Inside the toe tip of a prosthetic foot, a 1.5 mm HMPE cord ends in a spliced eye, and a part is needed that holds this eye in a nylon link 11.5 mm wide, made of two halves that close over it. The cord lies in a 2.4 mm wide channel at the link's mid-plane and pulls with 400 N at each step and 1.1 kN at worst. Two screws, whose heads and nuts take up a 3 mm radius, cross the link 9.5 mm apart, with the anchor point midway between them and 3.6 mm below their line; the place gets wet, and 100 are wanted a year.

A plain cross pin does this: the cord's eye loops round its middle and the two nylon halves hold its ends.

Its diameter of 4 mm suits the cord. By the usual sling rule a leg bent round 4 / 1.5 = 2.7 diameters keeps 1 - 0.5 / √2.7 = 69% of its strength, and the eye has two legs. The pin also stays clear of the screw heads.

The length of 9.4 mm leaves 3.5 mm in each half beside the channel. At 1.1 kN the nylon then sees 550 / (3.5 × 4) = 39 MPa, and the pin about 225 MPa in bending. Aluminium 7075 yields near 500, so steel would only add mass.

It is faced, chamfered at one end and parted off drawn rod, so its diameter needs no cutting. Tumbling takes off the burrs, and anodising protects it from the wet.

CAD program (build123d, mm):

```python
"""Tendon stop."""

import functools
import math
from build123d import *

STOP_D = 4
STOP_L = 9.4
STOP_CHAMFER = 0.2


def polar(centre, r, angle):
    return centre[0] + r * math.cos(math.radians(angle)), centre[1] + r * math.sin(math.radians(angle))


def bearing(a, b):
    return math.degrees(math.atan2(b[1] - a[1], b[0] - a[0]))


def tangent(a, ra, b, rb):
    """The slope of the line that touches two circles, which lie to its left if their radii are positive."""
    return bearing(a, b) + math.degrees(math.asin((ra - rb) / math.dist(a[:2], b[:2])))


def outline(*corners):
    """A closed profile through sharp corners (x, z), rounded corners (x, z, radius) and rollers."""
    pairs = list(zip(corners, corners[1:] + corners[:1]))
    sense = math.copysign(1, sum(a[0] * b[1] - a[1] * b[0] for a, b in pairs))
    radius = lambda c: sense * c[2] if len(c) == 4 else 0
    slopes, bends = [tangent(a, radius(a), b, radius(b)) for a, b in pairs], []
    for c, come, go in zip(corners, slopes[-1:] + slopes, slopes):
        if r := radius(c):
            turn = (go - come) % math.copysign(360, r)
            bends.append([polar(c, r, come + turn * k / 2 - 90) for k in range(3)])
        elif len(c) == 3:
            turn = (go - come + 180) % 360 - 180
            r = math.copysign(c[2], turn)
            centre = polar(c, r / math.cos(math.radians(turn / 2)), come + turn / 2 + 90)
            bends.append([polar(centre, r, come + turn * k / 2 - 90) for k in range(3)])
        else:
            bends.append([c])
    with BuildSketch() as sketch:
        with BuildLine():
            for bend, following in zip(bends, bends[1:] + bends[:1]):
                if len(bend) == 3:
                    ThreePointArc(*bend)
                Line(bend[-1], following[0])
        make_face()
    return sketch.sketch


def turned(*profile):
    """A solid of revolution about z, from its (radius, z) corners."""
    revolve(Plane.XZ * outline(*profile), Axis.Z)


@functools.cache
def make_tendon_stop():
    r, end, c = STOP_D / 2, STOP_L / 2, STOP_CHAMFER
    with BuildPart() as part:
        turned((0, -end), (r, -end), (r, end - c), (r - c, end), (0, end))
    return part.part


result = make_tendon_stop()
```
